Inside a bump trap's 58 mm spherical chamber, this part leads vapour up from the flask, blocks thrown liquid from the neck above, and closes the chamber's floor. Heights are from its lower seam, where it meets a stem of 22 mm outside and 18 mm bore. The chamber's centre is at 44 mm. Its lower opening has a 2 mm wall and a conical edge at 30° to the axis, 31 mm across at 17.2 mm and 29 mm across at 18.9 mm; the part must enter through it. Leave at least 180 mm² for vapour. Liquid caught in the chamber should pool there, at least 8 mL with the axis 30° from horizontal, and any excess should run back down the stem. The flask below puts 11.3 N across the axis, 121.5 mm under the seam, as everything turns. Chamber and stem are borosilicate glass 3.3. Yearly need: 2,000.

A closed dome, 50.5 mm above the seam, stops the straight shot at the neck. Vapour leaves through two opposed 11.5 mm openings, 208 mm² together, which keep the part balanced as it turns. Their lower edge is at 32 mm, so the pool is about 14 mm deep and holds 15 mL upright. On the slope it should hold at least 10 mL, still to be tested.

The part is worked on the lathe from one 22 × 2 mm borosilicate tube, which matches the stem and the chamber's glass. The end is melted shut, a ring is blown out and pushed up to meet the chamber's edge, and the openings are blown outward. Their lips reach 27 mm, so they pass the 29 mm opening. The bore swells to about 23 mm inside the ring, which keeps the glass to about 3 mm there. Below it, the flask's 1.5 N m bends the stem to 2.4 MPa. A 2 mm radius blends each lip into the tube.

The part in FreeCAD (millimetres):

```python
"""Vapour tube. One tube from stem to dome, with two side openings. It is blown out and pushed up to a hollow ring that closes the bulb."""

import FreeCAD as App
import Part
from FreeCAD import Vector
from math import cos, hypot, radians, sin, sqrt

TUBE_R = 22 / 2
WALL = 2
BORE_R = TUBE_R - WALL
TUBE_LENGTH = 50.5
STEM_TOP_R = 23.5 / 2
STEM_HEIGHT = 9.5
BAND_R = 25 / 2
BAND_HEIGHT = 12.5
HOLLOW_R = 24 / 2  # the bore follows the ring outward, so that the glass is 3 thick at most
HOLLOW_HEIGHT = 16.5
HOLLOW_TOP = 22.5
PORT_R = 11.5 / 2  # the two together have 82% of the bore's area
PORT_HEIGHT = 38
PORT_SPAN = 23  # over both lips
PORT_EDGE = 1.4  # where an opening meets the bore
BULB_R = 62 / 2
BULB_HEIGHT = 44  # above the vapour tube's foot
SEAL_ANGLE = 30  # from the lower pole to the ring seal; the opening clears the lips by 1 a side

X, Y, Z = Vector(1, 0, 0), Vector(0, 1, 0), Vector(0, 0, 1)


def on_seal(radius, centre=0):
    """Where the ring seal crosses the bulb's outer or inner face."""
    return Vector(0, radius * sin(radians(SEAL_ANGLE)), centre - radius * cos(radians(SEAL_ANGLE)))


def arc_centre(start, end, normal):
    """Centre of the arc from start to end that is square to normal at its start."""
    chord = end - start
    return start + normal * (chord.dot(chord) / (2 * chord.dot(normal)))


def on_circle(centre, radius, target):
    return centre + (target - centre).normalize() * radius


def arc(start, end, centre):
    """The shorter arc from start to end."""
    middle = on_circle(centre, start.distanceToPoint(centre), (start + end) * 0.5)
    return Part.Arc(start, middle, end).toShape()


def line(start, end):
    return Part.LineSegment(start, end).toShape()


def rounded(start, first, corner, second, end, radius, first_side=1, second_side=1):
    """Two arcs with a fillet at their corner. A side is 1 if the fillet's centre is outside that arc's circle, -1 if inside."""
    first_r, second_r = corner.distanceToPoint(first), corner.distanceToPoint(second)
    first_reach = first_r + first_side * radius
    second_reach = second_r + second_side * radius
    span = second - first
    along = (span.Length**2 + first_reach**2 - second_reach**2) / (2 * span.Length)
    across = sqrt(first_reach**2 - along**2)
    span.normalize()
    foot = first + span * along
    offset = span.cross(X) * across
    centre = min(foot + offset, foot - offset, key=corner.distanceToPoint)
    a, b = on_circle(first, first_r, centre), on_circle(second, second_r, centre)
    return [arc(start, a, first), arc(a, b, centre), arc(b, end, second)]


def revolved(edges, base=Vector(0, 0, 0), axis=Z):
    return Part.Face(Part.Wire(edges)).revolve(base, axis, 360)


def creases(shape, radius):
    """The edges where the openings' wall of this radius meets the tube."""
    found = []
    for edge in shape.Edges:
        point = edge.Vertexes[0].Point
        if abs(hypot(point.y, point.z - PORT_HEIGHT) - radius) < 0.01:
            if isinstance(edge.Curve, Part.BSplineCurve):
                found.append(edge)
    return found


dome = TUBE_LENGTH - TUBE_R
dome_centre = Vector(0, 0, dome)
foot_centre = Vector(0, 0, 0)
floor, underside = on_seal(BULB_R - WALL, BULB_HEIGHT), on_seal(BULB_R, BULB_HEIGHT)
c, s = cos(radians(SEAL_ANGLE)), sin(radians(SEAL_ANGLE))
seal_normal = Vector(0, s, -c)
root = Vector(0, TUBE_R, floor.z + (floor.y - TUBE_R) * c / (1 + s))  # the pool's round gutter ends here
stem_top, hollow = Vector(0, STEM_TOP_R, STEM_HEIGHT), Vector(0, HOLLOW_R, HOLLOW_HEIGHT)
lip_r = PORT_R + WALL / 2

foot = Vector(0, TUBE_R, 0)
band = Vector(0, BAND_R, BAND_HEIGHT)
shoulder = Vector(0, TUBE_R, dome)
top = Vector(0, 0, TUBE_LENGTH)
flare = arc_centre(underside, band, seal_normal)
outside = [line(top, foot_centre), line(foot_centre, foot)]
outside += rounded(
    foot, arc_centre(foot, stem_top, Y),
    stem_top,
    arc_centre(band, stem_top, band - flare), band,
    2 * WALL, first_side=-1,
)
outside += [
    arc(band, underside, flare),
    line(underside, floor),
    arc(floor, root, arc_centre(floor, root, seal_normal)),
    line(root, shoulder),
    arc(shoulder, top, dome_centre),
]
tube = revolved(outside)

# Two opposed openings, blown outward to a round lip
port_centre = Vector(0, 0, PORT_HEIGHT)
tube = tube.cut(Part.makeCylinder(lip_r, PORT_SPAN, port_centre - X * (PORT_SPAN / 2), X))
end_x = (PORT_SPAN - WALL) / 2
lip_z = PORT_HEIGHT + lip_r
low, high = lip_z - WALL / 2, lip_z + WALL / 2
lips = revolved(
    [
        line(Vector(-end_x, 0, low), Vector(end_x, 0, low)),
        Part.Arc(Vector(end_x, 0, low), Vector(PORT_SPAN / 2, 0, lip_z), Vector(end_x, 0, high)).toShape(),
        line(Vector(end_x, 0, high), Vector(-end_x, 0, high)),
        Part.Arc(Vector(-end_x, 0, high), Vector(-PORT_SPAN / 2, 0, lip_z), Vector(-end_x, 0, low)).toShape(),
    ],
    port_centre,
    X,
)
tube = tube.fuse(lips)

# Bore
bore_foot = Vector(0, BORE_R, 0)
hollow_top = Vector(0, BORE_R, HOLLOW_TOP)
bore_shoulder = Vector(0, BORE_R, dome)
bore_top = Vector(0, 0, TUBE_LENGTH - WALL)
bore = [line(bore_top, foot_centre), line(foot_centre, bore_foot)]
bore += rounded(
    bore_foot, arc_centre(bore_foot, hollow, Y),
    hollow,
    arc_centre(hollow_top, hollow, Y), hollow_top,
    WALL,
)
bore += [line(hollow_top, bore_shoulder), arc(bore_shoulder, bore_top, dome_centre)]
tube = tube.cut(revolved(bore))

# The flame blends each lip into the tube, outside and in the bore
tube = tube.makeFillet(WALL, creases(tube, lip_r + WALL / 2))
tube = tube.makeFillet(PORT_EDGE, creases(tube, PORT_R))

result = tube
Part.show(result)
```
